On a gantry frame, each end of a beam rests on a column head, and this part fills the gap between them once the beam has been levelled. The column's plate is 370 by 225 mm, the beam's 370 by 219 mm; the gap is 6.35 mm, plus a few tenths that thin foils make up. Measured from the column's axis, four M16 studs pass at (±155, ±80) mm and two M16 jack screws at (±155, 0), and the beam may be shifted 3 mm any way with its studs. Cables rise through a 110 mm opening on the axis. The joint carries up to 8 kN down, indoors, and 160 pieces are needed a year.

The part only has to be flat, of the right thickness, and clear of everything that passes through the joint. I cut it by laser from 6.35 mm S235 plate, which fills the basic gap and leaves the tenths to foils.

It measures 358 by 207 mm, so it stays 6 mm inside the smaller plate all round and never shows past the joint. The corners have a 12 mm radius. All six screw holes are 22 mm, which gives an M16 stud its 3 mm of shift each way. At least 12.5 mm of plate remains outside each hole. The middle opening matches the 110 mm cable way.

About 62,000 mm² of plate remains, so 8 kN presses on it with only 0.13 MPa. The holes are closed, since the shim is laid down before the beam is lowered.

The part in CadQuery (millimetres):

```python
"""Shim."""

import cadquery as cq

CLEAR = {5: 5.5, 6: 6.6, 8: 9, 10: 11, 12: 13.5, 16: 17.5, 20: 22}
PLATE = 6.35
HEAD_L = 370
HEAD_CORNER = 12
SEAT_W = 219
SHIM_INSET = 6
STUD_X = 155
STUD_Y = 80
WAY_D = 110  # cable way from the column into the beam


def grid(xs, ys):
    return [(x, y) for x in xs for y in ys]


STUDS, JACKS = grid((-STUD_X, STUD_X), (-STUD_Y, STUD_Y)), grid((-STUD_X, STUD_X), (0,))


def head_blank(length, width, t):
    return (
        cq.Workplane("XY")
        .rect(length, width)
        .extrude(t)
        .edges("|Z")
        .fillet(HEAD_CORNER)
        .faces(">Z")
        .workplane(origin=(0, 0, t))
        .hole(WAY_D)
    )


shim = (
    head_blank(HEAD_L - 2 * SHIM_INSET, SEAT_W - 2 * SHIM_INSET, PLATE)
    .faces(">Z")
    .workplane(origin=(0, 0, PLATE))
    .pushPoints(STUDS + JACKS)
    .hole(CLEAR[20])
)

result = shim
```
